A curing lamp moves 150 mm in and out on a single miniature rail. This part joins the rail's carriage to the upright that carries the lamp.

Datum: centre of the carriage's top face, y forward along the travel.

- Carriage: four M3 threads, 25 mm across and 20 mm along.
- Upright: a flat vertical face at y = 193 mm, fixed by two M5 screws from its front, 40 mm apart and 6 mm above the datum.
- The part travels through a fixed gateway 72 mm wide, whose crown is 17 mm above the datum.
- Carried load: 1.1 kg at the upright. If the carriage jams, a cylinder pushes 295 N on the upright, 40 mm above the datum.
- Clean indoor air, one stroke every 7 s.
- Twelve are needed each year.

A flat bar is enough here: 62 x 253 x 12 mm, milled from 6061-T6 and anodised. It leaves 5 mm on each side and above in the gateway.

The thickness is set by the end joint. Two M5 threads enter the front edge at mid-thickness and keep 3.5 mm of metal above and below. A jammed carriage puts 295 N at 34 mm above the plate's middle, which is 10 N m. Over a section modulus of 62 x 12² / 6 = 1,488 mm³ that is 7 MPa. Under the 1.1 kg load the free length droops about 0.03 mm, which a lamp won't notice.

The M3 screws go down into the carriage from above. Their heads sink 5 mm, so nothing stands up toward the gateway, and 7 mm of plate remains under them. The plate runs 60 mm behind the carriage's centre.

The model, in CadQuery:

```python
"""Oblique slide plate. The datum, the centre of the carriage's top face, lies at (0, 185, 28) here; the axes run the same way."""

import cadquery as cq

# Plate
WIDTH = 62
Y0, Y1 = 125, 378
Z0, THICKNESS = 28, 12

# M3 screws into the carriage
BLOCK_Y = 185
BLOCK_HOLES = (25, 20)
CLEARANCE = 3.4
COUNTERBORE = 6.5
SINK = 5

# M5 threads for the lamp upright
UPRIGHT_PITCH = 40
THREAD = 5
TAP_DRILL = 4.2
THREAD_DEPTH = 11
DRILL_DEPTH = 13

slide = (
    cq.Workplane("XY", origin=(0, (Y0 + Y1) / 2, Z0))
    .box(WIDTH, Y1 - Y0, THICKNESS, centered=(True, True, False))
)

# The holes of the carriage's screws, with their heads sunk in the top face
slide = (
    slide.faces(">Z")
    .workplane(origin=(0, BLOCK_Y, Z0 + THICKNESS))
    .rarray(*BLOCK_HOLES, 2, 2)
    .cboreHole(CLEARANCE, COUNTERBORE, SINK)
)

# The threads in the end face, blind with the drill's run-out
end = cq.Workplane("XZ", origin=(0, Y1, Z0 + THICKNESS / 2)).pushPoints(
    [(-UPRIGHT_PITCH / 2, 0), (UPRIGHT_PITCH / 2, 0)]
)
slide = slide.cut(end.circle(THREAD / 2).extrude(THREAD_DEPTH))
slide = slide.cut(end.circle(TAP_DRILL / 2).extrude(DRILL_DEPTH))

result = slide
```
